Carries a laser scanner level above a robot's sloping plastic roof. Heights are from a metal plate under the roof; the scanner's axis is the centre.

- The plate has four M5 threads, 37 mm fore and aft and 39 mm to each side. All load must go to it, none to the roof.
- The roof's outer face is 10.4 mm up at the centre and falls forward by 3 degrees. It has 13 mm holes over the threads and a 20 mm hole in the centre for the cable.
- A 3 mm foam gasket on the roof should be squeezed to 2 mm.
- Scanner: flat base, 92 mm across, with two M4 threads underneath, 30 mm to the left and right.
- The scanner and this part must come off together from above.
- Up to 300 N down; washdown and sun through open doors.
- Room: 110 x 110 mm, top no higher than 20 mm.
- Build rate: 50 a year.

The part is a wedge on four legs: level on top, sloping underneath, with legs through the roof. Milling that from solid wastes most of the block, so it is sintered from PA12.

The top is 96 x 100 mm, 18 mm above the plate. The underside follows the roof 2 mm above it, which sets the gasket's squeeze, and the body is 3 mm thick at the back and 8 mm in front.

The 12 mm legs pass the roof's holes with 0.5 mm all round and stand on the plate. With 5.5 mm screw holes through them, 300 N makes 0.8 MPa.

The leg screws sit 54 mm from the axis, outside the 92 mm scanner, so they can be undone with it in place. The scanner itself is screwed on from below first, through 4 mm of nylon. Those heads are sunk 1.6 mm, and the rest presses into the foam. A 20 mm centre hole passes the cable.

The gasket seals only between this part and the roof. In a washdown, water would still creep under a dry scanner to the cable hole, and down round dry leg screws, and so pass the gasket into the robot. So the scanner is set on a closed ring of neutral-cure silicone sealant, 80 mm across and so outside its two screws, and is screwed down while that is wet. The leg screws get the same sealant under their heads. The ring stays whole when scanner and part come off together; only the leg screws then need fresh sealant.

The part in CadQuery (millimetres):

```python
"""Scanner foot. Lies on its gasket over the roof, and stands through it on the metal plate.
The scanner is set on a closed ring of silicone sealant, 80 across; the leg screws have sealant under their heads.

x points forward, y to the left, z up from the floor: the plate's top is at z = 884, the scanner's axis at x = 316, y = 0.
"""

import math
import cadquery as cq

SIDES = (1, -1)  # left, right
CLEAR = {3: 3.4, 4: 4.5, 5: 5.5, 6: 6.6, 8: 9, 10: 11}  # clearance holes, ISO 273
GASKET_GAP = 2
DRAFT = 3
TOWER_X = 210
ROOF_Z = 900
MAST_PLATE_T = 6
MAST_TOP = 878
SCANNER_X = 316
SCANNER_Z = 902
SCANNER_BOLTS = (37, 39)
SCANNER_PCD = 60


def underside(x):
    """The height of the gasket's top at x, over the sloping roof."""
    draft = math.radians(DRAFT)
    return ROOF_Z + GASKET_GAP / math.cos(draft) - (x - TOWER_X) * math.tan(draft)


SCANNER_SCREWS = [(a * SCANNER_BOLTS[0], b * SCANNER_BOLTS[1]) for a in SIDES for b in SIDES]
SCANNER_FIXINGS = [(0, side * SCANNER_PCD / 2) for side in SIDES]

back, front = SCANNER_X - 96 / 2, SCANNER_X + 96 / 2

legs = (
    cq.Workplane("XY", origin=(SCANNER_X, 0, MAST_TOP + MAST_PLATE_T))
    .pushPoints(SCANNER_SCREWS)
    .circle(12 / 2)
    .extrude(SCANNER_Z - MAST_TOP - MAST_PLATE_T)
)

# room for the fixings' heads, from below
recesses = (
    cq.Workplane("XY", origin=(SCANNER_X, 0, SCANNER_Z - 4))
    .pushPoints(SCANNER_FIXINGS)
    .circle(8.5 / 2)
    .extrude(-8)
)

foot = (
    cq.Workplane("XZ")
    .polyline([(back, underside(back)), (front, underside(front)), (front, SCANNER_Z), (back, SCANNER_Z)])
    .close()
    .extrude(100 / 2, both=True)
    .edges("|Z")
    .fillet(11)
    .union(legs)
    .copyWorkplane(cq.Workplane("XY", origin=(SCANNER_X, 0, SCANNER_Z)))
    .pushPoints(SCANNER_SCREWS)
    .hole(CLEAR[5])
    .pushPoints([(0, 0)])
    .hole(20)
    .pushPoints(SCANNER_FIXINGS)
    .hole(CLEAR[4])
    .cut(recesses)
)

result = foot
```
